A toy quadcopter's cell is taken out for every charge, and we need the door in the belly that it comes through. IEC 62115 applies: it opens only with a tool, and its screw stays with it.

Datum: body centre, z up from the ground; the belly is at z 0.5, and from x 20 outward it curves up at a radius of 4.5 mm. The opening is 32.8 mm long (x) and 21.1 wide for the cell, with a plug bay 19 wide behind it, out to y 17.9; the bay flares from y 14 to 25.9 wide at the cell, and narrows from y 15.7 to 14.6 at its end. Two small notches in its front edge, between x 9.5 and 12.95 on either side, reach y -13. A ledge 0.7 wide runs round it at z 1.5, except at the cell's corners. A slot 7 wide in the belly, 6.6 at its top, ends at x -18.8, with a 1.1 mm floor beyond to hook over. At (19.5, 0) sits a brass M1.6 insert. Its screw has a 3.2 head 1.3 high and a 1.15 neck, and a 3.5 mm retaining washer lies at z 2.85. The cell weighs 7.5 g, gets warm, and must stay in when the craft is dropped. Volume is 100,000 a year.

One screw has to hold the whole door, so the other end hooks in. A tongue 6 mm wide steps up through the slot and lies over the belly's floor, 0.15 mm clear of it. The hatch goes in tilted, tongue first.

The plate is 1 mm thick, which brings it flush with the belly when it lies on the ledge, and has 0.2 mm of gap all round. At the screw it thickens into a round tab that reaches z 2.85, just under the washer. The tab reaches out to x 22.1, where the belly has already risen to z 1.0. A flat outer face would stand 0.5 mm proud there, so the tab's follows the belly's 4.5 mm curve. The head sinks into a 3.5 mm counterbore and bears on 0.95 mm of plastic. The washer behind the tab catches the screw's thread, so the loosened screw stays in the hatch.

Fourteen slots, each 6 × 1.2 mm, give about 96 mm² of opening to cool the cell.

It is moulded in ABS and parted at the outer face, with a step in the parting under the tongue, so the hook needs no slide.

The part in FreeCAD (millimetres):

```python
"""Hatch."""

import FreeCAD as App
import Part
from FreeCAD import Vector
from math import radians, sqrt, tan

WALL = 1.1
RIB = 0.95
DRAFT = 1.0
PLAY = 0.1
BASE_Z = 0.5
CLEAR_D = 1.9
HEAD_BORE = 3.8
BAY_X, BAY_Y, BAY_REAR, BAY_CORNER = 16.4, 10.55, 17.9, 0.4
BAY = [(0, -BAY_Y), (9.5, -BAY_Y), (9.5, -13), (10.5, -13), (12.95, -BAY_Y), (BAY_X - BAY_CORNER, -BAY_Y), (BAY_X, BAY_CORNER - BAY_Y),
       (BAY_X, BAY_Y - BAY_CORNER), (BAY_X - BAY_CORNER, BAY_Y), (12.95, BAY_Y), (9.5, 14), (9.5, 15.7), (7.3, BAY_REAR), (0, BAY_REAR)]
VENT_W = 1.2
HATCH_VENTS = (6, 3, 8.4, 7)
HATCH_T, HATCH_LEDGE, HATCH_GAP, HATCH_SCREW, TAB_R, TAB_Z, TONGUE_X, TONGUE_W = 1, 0.7, 0.2, (19.5, 0), 2.6, 2.85, -18.8, 6
TONGUE_Z = BASE_Z + WALL + 0.15
BILGE_X, BILGE_R = 20, 4.5  # from there outward the belly curves up


def both_sides(half):
    """A closed outline from its half at +x, whose ends lie on the y axis."""
    return [*half[1:-1], *[(-x, y) for x, y in half[-2:0:-1]]]


def rectangle(x0, x1, y0, y1):
    return [(x0, y0), (x1, y0), (x1, y1), (x0, y1)]


def outline(points, inset=0):
    """The corners of a counterclockwise outline, moved inward by inset and kept sharp."""
    corners = []
    for i, (x, y) in enumerate(points):
        before, after = points[i - 1], points[(i + 1) % len(points)]
        a = Vector(before[1] - y, x - before[0], 0).normalize()
        b = Vector(y - after[1], after[0] - x, 0).normalize()
        move = (a + b) * (inset / (1 + a.dot(b)))
        corners.append((x + move.x, y + move.y))
    return corners


def prism(points, z0, z1, draft=DRAFT):
    """A list of corners at z0, drawn up to z1 and narrowing on the way."""
    low = [Vector(x, y, z0) for x, y in points]
    high = [Vector(x, y, z1) for x, y in outline(points, (z1 - z0) * tan(radians(draft)))]
    loops = [low, high]
    for i in range(len(low)):
        loops.append([low[i - 1], low[i], high[i], high[i - 1]])
    faces = [Part.Face(Part.makePolygon(loop + [loop[0]])) for loop in loops]
    return Part.Solid(Part.Shell(faces))


def peg(at, d, z0, z1, draft=DRAFT):
    """A round boss or core pin, d across at z0 and narrowing toward z1."""
    base, height = Vector(*at, z0), z1 - z0
    if draft:
        return Part.makeCone(d / 2, d / 2 - height * tan(radians(draft)), height, base)
    return Part.makeCylinder(d / 2, height, base)


def across(points, y0, y1):
    """A side view (x, z) drawn straight from y0 to y1."""
    corners = [Vector(x, y0, z) for x, z in points]
    return Part.Face(Part.makePolygon(corners + [corners[0]])).extrude(Vector(0, y1 - y0, 0))


def hatch_plate(inset=0):
    """The hatch's seat: a ledge round the bay, except at the cell's corners, and a recess at the tongue."""
    corner = (BAY_X + BAY_Y - BAY_CORNER) / sqrt(2) + 0.05 - inset
    reach = corner * sqrt(2)
    z0, z1 = BASE_Z, BASE_Z + HATCH_T
    ledge = prism(outline(both_sides(BAY), inset - HATCH_LEDGE), z0, z1)
    diamond = prism([(reach, 0), (0, reach), (-reach, 0), (0, -reach)], z0, z1)
    recess = prism(outline(rectangle(TONGUE_X, 0, -TONGUE_W / 2 - 0.5, TONGUE_W / 2 + 0.5), inset), z0, z1)
    return ledge.common(diamond).fuse(recess).removeSplitter()


def make_tab():
    x, y = HATCH_SCREW
    height = TAB_Z - BASE_Z
    axis = Vector(x, y, BASE_Z)
    end = Part.makeCone(TAB_R, TAB_R - height * tan(radians(DRAFT)), height, axis, Vector(0, 0, 1), 180)
    end.rotate(axis, Vector(0, 0, 1), -90)
    neck = prism(rectangle(BAY_X - PLAY, x + TAB_R, y - TAB_R, y + TAB_R), BASE_Z, TAB_Z)
    neck = neck.common(Part.makeBox(10, 4 * TAB_R, height + 2, Vector(x - 10, y - 2 * TAB_R, BASE_Z - 1)))
    return neck.fuse(end).removeSplitter()


def make_vent(x, y):
    """A slot along y, cut through the hatch."""
    r, s = VENT_W / 2, (HATCH_VENTS[0] - VENT_W) / 2
    a, b = Vector(x + r, y - s, BASE_Z), Vector(x + r, y + s, BASE_Z)
    c, d = Vector(x - r, y + s, BASE_Z), Vector(x - r, y - s, BASE_Z)
    wire = Part.Wire([
        Part.LineSegment(a, b).toShape(),
        Part.Arc(b, Vector(x, y + s + r, BASE_Z), c).toShape(),
        Part.LineSegment(c, d).toShape(),
        Part.Arc(d, Vector(x, y - s - r, BASE_Z), a).toShape(),
    ])
    return Part.Face(wire).extrude(Vector(0, 0, HATCH_T))


def make_hatch():
    tongue, root = TONGUE_Z, TONGUE_X + HATCH_GAP
    hatch = hatch_plate(HATCH_GAP)
    hatch = hatch.fuse(make_tab()).removeSplitter()
    hook = across([(root, BASE_Z), (root, tongue), (root - 1.2, tongue), (root - 1.2, tongue + WALL), (root + WALL, tongue + WALL),
                   (root + WALL, BASE_Z)], -TONGUE_W / 2, TONGUE_W / 2)
    hatch = hatch.fuse(hook).removeSplitter()
    hatch = hatch.cut(peg(HATCH_SCREW, CLEAR_D, BASE_Z, TAB_Z, 0))
    hatch = hatch.cut(peg(HATCH_SCREW, HEAD_BORE - 0.3, BASE_Z, TAB_Z - RIB))
    # the tab's outer face follows the belly's curve, set 0.02 low so that it cuts the flat cleanly
    belly = Part.makeCylinder(BILGE_R, 2 * TAB_R + 2, Vector(BILGE_X, -TAB_R - 1, BASE_Z + BILGE_R - 0.02), Vector(0, 1, 0))
    hatch = hatch.cut(across(rectangle(BILGE_X, BILGE_X + 3, 0, 2), -TAB_R - 0.5, TAB_R + 0.5).cut(belly))
    _, step_x, step_y, count = HATCH_VENTS
    vents = [make_vent((i - (count - 1) / 2) * step_x, side * step_y / 2) for i in range(count) for side in (-1, 1)]
    return hatch.cut(Part.makeCompound(vents)).removeSplitter()


result = make_hatch()
Part.show(result)
```
